This part holds a steering pinion in mesh with its rack. Datum: the rack's axis at mid-travel; x along it, y toward the bulkhead, z up.

- Rack: 35 mm bar, sliding along x. Cover tubes, 50 mm outside, enter from both sides.
- Pinion: upright at y = -35, 57 mm over its teeth. Bearings 62 x 16 at z = 30 to 46 and 52 x 15 at z = -41 to -26.
- Servo gearbox on top, face at z = 50: pilot 80 x 4, four M8 on 100 mm.
- Angle sensor below, face at z = -45: two M4 at x = ±33.
- Behind the mesh, a sprung saddle of 28.4 mm and its M30 x 1.5 plug, put in from the bulkhead side.
- Bulkhead, 8 mm steel, at y = 40: clearance holes for M10 at x = ±32, z = ±33; reamed 10 mm holes at x = 0, z = ±33.

Peak rack force is 11 kN either way. Outdoors, greased for life; 50 a year.

Bores in three directions have to agree to hundredths, and fifty pieces don't pay for a casting pattern. I mill it from a block of 6061-T6, 100 x 125 x 95 mm, and anodise it.

The pinion's bore steps down from the top: 80.1 for the pilot, 62 for the upper bearing, 59, then 52 for the lower one. Everything drops in from above, because the 57 mm pinion passes the 59 mm bore, and both seats are bored in one set-up. The servo's pilot keeps the upper bearing down. Round that bearing 19 mm of wall remains at the front and sides, which leaves room for the M8 threads.

The rack runs free in a 38 mm bore. The saddle's bore is cut square to the mounting face, in the same clamping.

Two dowels, not screw friction, take the 11 kN into the bulkhead. Each sits 14 mm deep: 5,500 / (10 x 14) = 39 MPa on the aluminium. The four M10 threads are 20 mm deep, as aluminium needs.

The part in build123d (millimetres):

```python
"""Gear housing."""

import math
from build123d import *

DOWEL_D = 10
BULKHEAD_Y = 185
RACK_Y = 145
MODULE = 3
TEETH = 17
RACK_PITCH_Y = -9.5
PINION_Y = RACK_PITCH_Y - MODULE * TEETH / 2
GEAR_BOX_X, GEAR_BOX_FRONT, GEAR_BOX_BACK, GEAR_BOX_LOW, GEAR_BOX_TOP = 50, -85, BULKHEAD_Y - RACK_Y, -45, 50
RACK_ROOM = 38
COVER_TUBE = (50, 3)
COVER_SEAT = 6
MOUNT_Z = 33
MOUNT_X = 32
COVER_BORE = COVER_TUBE[0] + 0.3
HOUSING_THREAD = 20
SMALL_THREAD = 10
SADDLE_BORE = 28.5
SADDLE_BACK = 25
PLUG_THREAD = (30, 1.5)
GEAR_BOX_SCREWS = [(x, z) for x in (-MOUNT_X, MOUNT_X) for z in (-MOUNT_Z, MOUNT_Z)]
GEAR_BOX_DOWELS = [(0, -MOUNT_Z), (0, MOUNT_Z)]
DOWEL_SEAT = 15
UPPER_RACE = 30
LOWER_RACE = -41
SERVO_PILOT = 80
SERVO_PCD = 100
SENSOR_SCREWS = [(-33, 0), (33, 0)]
PINION_BORES = [(SERVO_PILOT + 0.1, 46), (61.98, UPPER_RACE), (59, LOWER_RACE + 15), (51.98, LOWER_RACE), (46, GEAR_BOX_LOW)]  # diameter, floor; N7 seats of ISO 15 bearings 6206 and 6205
PRESSED = 0.02  # a reamed hole is this much under its dowel
PITCH = {3: 0.5, 4: 0.7, 5: 0.8, 6: 1, 8: 1.25, 10: 1.5, 12: 1.75, 14: 2, 16: 2}  # ISO 261
BASE = (Align.CENTER, Align.CENTER, Align.MIN)


def rod(d, z0, z1, at=((0, 0),), plane=Plane.XY, mode=Mode.ADD):
    with Locations(*[plane * Pos(*p, z0) for p in at]):
        Cylinder(d / 2, z1 - z0, align=BASE, mode=mode)


def drill(d, z0, z1, at=((0, 0),), plane=Plane.XY):
    rod(d, z0, z1, at, plane, Mode.SUBTRACT)


def tap(d, depth, at, plane):
    """Blind threads from the plane downward, each drilled three pitches deeper."""
    drill(d, -depth, 0, at, plane)
    drill(core(d), -depth - 3 * PITCH[d], 0, at, plane)


def core(d):
    return math.ceil(round((d - PITCH[d]) * 10, 3)) / 10


def block(x0, x1, y0, y1, z0, z1, mode=Mode.ADD):
    with Locations((x0, y0, z0)):
        Box(x1 - x0, y1 - y0, z1 - z0, align=Align.MIN, mode=mode)


def circle(pcd, count, start=0):
    return [(pcd / 2 * math.cos(a), pcd / 2 * math.sin(a)) for a in (math.radians(start + 360 * k / count) for k in range(count))]


PLUG_SEAT = GEAR_BOX_BACK - SADDLE_BACK + 2

with BuildPart() as housing:
    block(-GEAR_BOX_X, GEAR_BOX_X, GEAR_BOX_FRONT, GEAR_BOX_BACK, GEAR_BOX_LOW, GEAR_BOX_TOP)
    for d, floor in PINION_BORES:
        drill(d, floor, GEAR_BOX_TOP, [(0, PINION_Y)])
    drill(RACK_ROOM, -GEAR_BOX_X, GEAR_BOX_X, plane=Plane.YZ)
    for face in (Plane.YZ, -Plane.YZ):
        drill(COVER_BORE, GEAR_BOX_X - COVER_SEAT, GEAR_BOX_X, plane=face)
    tap(8, HOUSING_THREAD, circle(SERVO_PCD, 4, 45), Plane((0, PINION_Y, GEAR_BOX_TOP)))
    tap(4, SMALL_THREAD, SENSOR_SCREWS, -Plane((0, PINION_Y, GEAR_BOX_LOW)))
    back = Plane.XZ.offset(-GEAR_BOX_BACK).reverse()
    tap(10, HOUSING_THREAD, GEAR_BOX_SCREWS, back)
    drill(DOWEL_D - PRESSED, -DOWEL_SEAT, 0, GEAR_BOX_DOWELS, back)
    drill(DOWEL_D - 0.2, -DOWEL_SEAT - 3, 0, GEAR_BOX_DOWELS, back)
    drill(SADDLE_BORE, -GEAR_BOX_BACK, 0, plane=back)
    drill(PLUG_THREAD[0], -PLUG_SEAT, 0, plane=back)

result = housing.part
```
